Small gear of a fine-focus reduction, turned by hand inside a microscope's knob. Each carries a larger wheel and drives the next one. Three identical pieces per microscope make 300 a year.

Heights are from the pinion's lower end.

- Axle: a fixed pin, 2.02 mm. A post ends at -0.05 mm and the pin's head starts at 6.55 mm.
- Carried wheel: brass, 2 mm thick, bore 3.5 mm, at 4.5 to 6.5 mm. It must turn with the pinion.
- Driven gears: module 0.4, 20°, profile shift -0.3. In two places a 50-tooth wheel lies at 1.5 to 3.5 mm, 12.4 mm from the axle. In the third, a 52-tooth gear lies at 0 to 2.5 mm, 12.8 mm away.
- Ratios: 12:50 and 12:52.
- Worst load: 1.5 Nm on the 52-tooth gear, when the coarse knob is forced against a stop.

The third place sets the strength. There 1.5 Nm at the gear's 10.4 mm pitch radius puts 144 N on one tooth. Over a 2.5 mm face, with a form factor of about 0.3, that is 144 / (2.5 x 0.4 x 0.3) = 480 MPa. Brass would yield, so the pinion is 42CrMo4, from bar that is already quenched and tempered: in this size it yields at about 900 MPa, but annealed at only about 420 MPa. It is turned and reamed on the bar, hobbed and blackened.

- **Teeth:** 12, with a profile shift of +0.3. Below 17 teeth a plain hobbed gear is undercut, and 12 teeth need (17 - 12) / 17 = 0.29 to avoid it. The mates' -0.3 keeps the centre distances standard.
- **Face:** 4.5 mm covers both heights of the driven gears, so one part serves all three places. It also keeps the carried wheel 1 mm above a driven 50-tooth wheel.
- **Seat:** 3.53 mm, a press fit in the wheel. It is thinner than the 4.04 mm tooth roots, so the hob runs out over it and the tooth ends form the wheel's shoulder.
- **Bore:** 2.1 mm, which runs freely on the pin.

The model, in build123d:

```python
"""Train pinion."""

from functools import cache
from math import acos, cos, degrees, pi, radians, sin, tan
from build123d import *

CUT = Mode.SUBTRACT


def polar(radius, angle):
    return radius * cos(radians(angle)), radius * sin(radians(angle))


TIGHT = 0.03
BACKLASH = 0.08  # modules, off each gear's teeth
STAND = Location()
TRAIN_MODULE = 0.4
TRAIN_PINION = 12
TRAIN_SHIFT = 0.3
TRAIN_PINION_L = 4.5
TRAIN_WHEEL_T = 2
TRAIN_SEAT_D = 3.5
TRAIN_PIN_D = 2
TRAIN_BORE = TRAIN_PIN_D + 0.1


def across(along, span, on=STAND):
    """The sketch plane at the start of a span, or at its end along Y. Its two axes are y, z along X; x, z along Y; x, y along Z."""
    plane = {"X": Plane.YZ.offset(span[0]), "Y": Plane.XZ.offset(-span[1]), "Z": Plane.XY.offset(span[0])}[along]
    return Plane(on * plane.location)


def raised(sketch, span, along="Z", mode=Mode.ADD, on=STAND):
    """Extrudes a sketch over a span of an axis."""
    plane = across(along, span, on)
    extrude(plane * sketch, span[1] - span[0], dir=plane.z_dir, mode=mode)


def gear(module, teeth, shift=0.0):
    """A spur gear of 20 degrees pressure angle, with a tooth on +x."""
    pressure, pitch_r, backlash = radians(20), module * teeth / 2, BACKLASH * module
    base, root, tip = pitch_r * cos(pressure), pitch_r - (1.25 - shift) * module, pitch_r + (1 + shift) * module

    def half(r):
        roll = acos(min(base / r, 1))
        return degrees((module * (pi / 2 + 2 * shift * tan(pressure)) - backlash) / (2 * pitch_r) + tan(pressure) - pressure - tan(roll) + roll)

    flank = [max(base, root), (max(base, root) + tip) / 2, tip]
    edges = []
    for a in (k * 360 / teeth for k in range(teeth)):
        for s in (-1, 1):
            edges.append(Edge.make_three_point_arc(*[polar(r, a + s * half(r)) for r in flank]))
            if root < base:
                edges.append(Edge.make_line(polar(root, a + s * half(root)), polar(base, a + s * half(base))))
        edges.append(Edge.make_line(polar(tip, a - half(tip)), polar(tip, a + half(tip))))
        edges.append(Edge.make_line(polar(root, a + half(root)), polar(root, a + 360 / teeth - half(root))))
    return Face(Wire(edges))


def rod(d, span, at=((0, 0),), along="Z", mode=Mode.ADD, on=STAND):
    with BuildSketch() as sketch:
        with Locations(*at):
            Circle(d / 2)
    raised(sketch.sketch, span, along, mode, on)


def bore(d, span, at=((0, 0),), along="Z", on=STAND):
    rod(d, span, at, along, CUT, on)


@cache
def make_train_pinion():
    top = TRAIN_PINION_L + TRAIN_WHEEL_T
    with BuildPart() as part:
        raised(gear(TRAIN_MODULE, TRAIN_PINION, TRAIN_SHIFT), (0, TRAIN_PINION_L))
        rod(TRAIN_SEAT_D + TIGHT, (TRAIN_PINION_L, top))
        bore(TRAIN_BORE, (0, top))
    return part.part


result = make_train_pinion()
```
